- Soft gripping skin of a prosthetic middle fingertip, opposite the wearer's thumb.
- Datum: end joint axis, X to the tip at X 23, Y to the back of the finger.
- Covers the palm side and end of a printed nylon shell, which is set back 1.5 mm there from the rest of its surface.
- The shell's fixing screw must stay reachable through the pad. It lies on a line through the datum, 12° towards the palm, and its head is 3 mm across.
- Link cheeks 9 mm wide turn inside the rear end.
- The rear rolls inside a hollow of 7.85 mm radius about the axis.
- 66 N at X 11, wet or dry. Small objects are picked up with the very end.
- 150 a year.

Picking up small things needs friction right at the end, so the pad runs from the palm side round the tip. It is silicone, moulded 1.8 mm thick onto the primed shell. It fills the 1.5 mm set-back and stands 0.3 mm proud of the nylon beside it.

Eight grooves at 2.3 mm pitch give edges that bite on wet surfaces. They are 0.8 mm deep, so about 1 mm of silicone remains over the nylon.

The screw is reached through a 2 mm hole. That is smaller than the 3 mm head on purpose: the silicone stretches to let the screw through, then closes over it and leaves little gap in the grip surface.

At the rear the pad follows a 7.3 mm radius about the joint, 0.55 mm clear of the hollow. A 9.6 mm wide cut-out keeps it off the moving cheeks.

CAD program (FreeCAD, mm):

```python
"""Long tip pad."""

import math
import FreeCAD as App
import Part
from FreeCAD import Vector

TIP_L, TIP_W = 23, 20  # length and width of the tip
MIDDLE_W = 9
END_R = 3.1
POST_L = 12
POST_ANGLE = -12
JOINT_R = 7.3
ROOM_W = MIDDLE_W + 0.6
DOME, RIDGE = 12, 1.4  # the ridge on the tip's back gives the facet behind the nail its point
KEY_HOLE = 2  # in the tip pad; it stretches over the screw's head
PAD_T = 1.8
GROOVE_W = 1.2
GROOVE_DEPTH = 0.8
RIB_PITCH = 2.3
TIP_RIBS = 8


def polar(radius, angle):
    return Vector(radius * math.cos(math.radians(angle)), radius * math.sin(math.radians(angle)), 0)


def outline(corners):
    """A polygon through (x, y) or (x, y, corner radius)."""
    bends = []
    for before, corner, after in zip(corners[-1:] + corners[:-1], corners, corners[1:] + corners[:1]):
        point = Vector(corner[0], corner[1], 0)
        if len(corner) == 2:
            bends.append([point])
            continue
        radius = corner[2]
        back = (Vector(before[0], before[1], 0) - point).normalize()
        ahead = (Vector(after[0], after[1], 0) - point).normalize()
        half = back.getAngle(ahead) / 2
        reach = radius / math.tan(half)
        middle = point + (back + ahead).normalize() * (radius / math.sin(half) - radius)
        bends.append([point + back * reach, middle, point + ahead * reach])
    edges = []
    for bend, following in zip(bends, bends[1:] + bends[:1]):
        if len(bend) == 3:
            edges.append(Part.Arc(*bend).toShape())
        edges.append(Part.makeLine(bend[-1], following[0]))
    return Part.Face(Part.Wire(edges))


def extrude_both(face, amount):
    """The face extruded by amount to each side of the XY plane."""
    return face.translated(Vector(0, 0, -amount)).extrude(Vector(0, 0, 2 * amount))


def blend(rows, x):
    """The row at x, on smooth curves through the given rows that never overshoot them."""
    rates = [[(v - u) / (b[0] - a[0]) for u, v in zip(a, b)] for a, b in zip(rows, rows[1:])]
    slopes = [rates[0], *([2 * p * q / (p + q) if p * q > 0 else 0 for p, q in zip(a, b)] for a, b in zip(rates, rates[1:])), rates[-1]]
    k = sum(row[0] <= x for row in rows[1:-1])
    h = rows[k + 1][0] - rows[k][0]
    t = (x - rows[k][0]) / h
    return [(1 + 2 * t) * (1 - t) ** 2 * a + t * (1 - t) ** 2 * h * p + t * t * (3 - 2 * t) * b + t * t * (t - 1) * h * q
            for a, b, p, q in zip(rows[k], rows[k + 1], slopes[k], slopes[k + 1])][1:]


def oval(angle, fullness):
    """A point of the unit superellipse: fullness 2 is a circle, 8 nearly a square."""
    c, s = math.cos(math.radians(angle)), math.sin(math.radians(angle))
    reach = (abs(c) ** fullness + abs(s) ** fullness) ** (-1 / fullness)
    return c * reach, s * reach


def skin(point, stations, count):
    """A solid lofted through closed sections, each of count points from point(station, angle)."""
    sections = []
    for station in stations:
        curve = Part.BSplineCurve()
        curve.interpolate(Points=[point(station, 270 + 360 * k / count) for k in range(count)], PeriodicFlag=True,
                          Parameters=[float(k) for k in range(count + 1)])
        sections.append(Part.Wire([curve.toShape()]))
    return Part.makeLoft(sections, True, False, False, 8)


def steps(start, end, count):
    return [start + (end - start) * k / count for k in range(count + 1)]


def tip_point(x, angle, inset):
    half, dome = TIP_W / 2, TIP_L - DOME
    width, under, over, ridge, squareness = blend([(-9, half - 1.8, -5.5, 9.5, RIDGE, 1.8), (1, half - 0.8, -6.8, 9.7, RIDGE, 0.2), (dome, half, -8.8, 7.2, 0, 0.2),
                                                   (TIP_L, half - 0.3, -10, 4, 0, 0.2)], x)
    closing = math.sqrt(1 - (max(x - dome, 0) / (DOME - inset)) ** 2)
    across, up = oval(angle, 2 + squareness * closing)
    peak = ridge * max(up, 0) * (1 - abs(across)) ** 2
    return Vector(x, (over + under) / 2 + closing * up * ((over - under) / 2 - inset) + peak, closing * across * (width - inset))


def tip_body(inset):
    dome = TIP_L - DOME
    return skin(lambda x, angle: tip_point(x, angle, inset), steps(-9, dome, 7) + [dome + polar(DOME - inset, a).y for a in steps(12, 87, 7)], 20)


def groove(surface, x, span, lean):
    """The hollow between two ribs: it crosses the palm side at x, leans back up both flanks and runs out there."""
    def section(turn):
        along, angle = x - lean * (1 - polar(1, turn).x), 270 + turn
        depth = GROOVE_DEPTH * (1 - 0.6 * (turn / span) ** 4)
        top = surface(along, angle, -GROOVE_DEPTH)
        lip = (surface(along + 0.1, angle, -GROOVE_DEPTH) - top).normalize() * GROOVE_W
        bottom = surface(along, angle, depth)
        return Part.makePolygon([bottom, top + lip, top - lip, bottom])
    return Part.makeLoft([section(turn) for turn in steps(-span, span, 8)], True, False, False, 8)


def tip_side():
    """The tip from the side: a barrel about the end joint, and a facet behind the nail."""
    back, front = Vector(-JOINT_R, 0, 0), polar(JOINT_R, -68)
    barrel = Part.Arc(back, polar(JOINT_R, -124), front).toShape()
    rest = Part.makePolygon([front, polar(15, -68), Vector(30, -14, 0), Vector(30, 21.5, 0), Vector(-JOINT_R, 8.2, 0), back])
    return Part.Face(Part.Wire([barrel] + rest.Edges))


def tip_pad_side():
    return outline([(-12, -2), (-3, -1.6, 20), (4, 0.4, 20), (14, -1.6, 30), (28, -1), (28, -14), (-12, -14)])


def tip_room():
    """From the side: where the middle link's cheeks swing in the tip."""
    reach = END_R + 0.5
    top, bottom = polar(reach, 78), polar(reach, -42)
    end = Part.Arc(bottom, polar(reach, 18), top).toShape()
    rest = Part.makePolygon([top, Vector(-14, 6.7, 0), Vector(-14, -14, 0), Vector(-8, -14, 0), bottom])
    return Part.Face(Part.Wire([end] + rest.Edges))


def tip_tread():
    return tip_body(0).cut([groove(tip_point, TIP_L - 3.3 - k * RIB_PITCH, 91 - 3 * k, 2.5) for k in range(TIP_RIBS)])


pad = tip_tread()
pad = pad.common(extrude_both(tip_pad_side(), 15).common(extrude_both(tip_side(), 15)))
pad = pad.cut(tip_body(PAD_T))
pad = pad.cut(extrude_both(tip_room(), ROOM_W / 2))
pad = pad.cut(Part.makeCylinder(KEY_HOLE / 2, 15, polar(POST_L, POST_ANGLE), polar(1, POST_ANGLE)))

result = pad
Part.show(result)
```
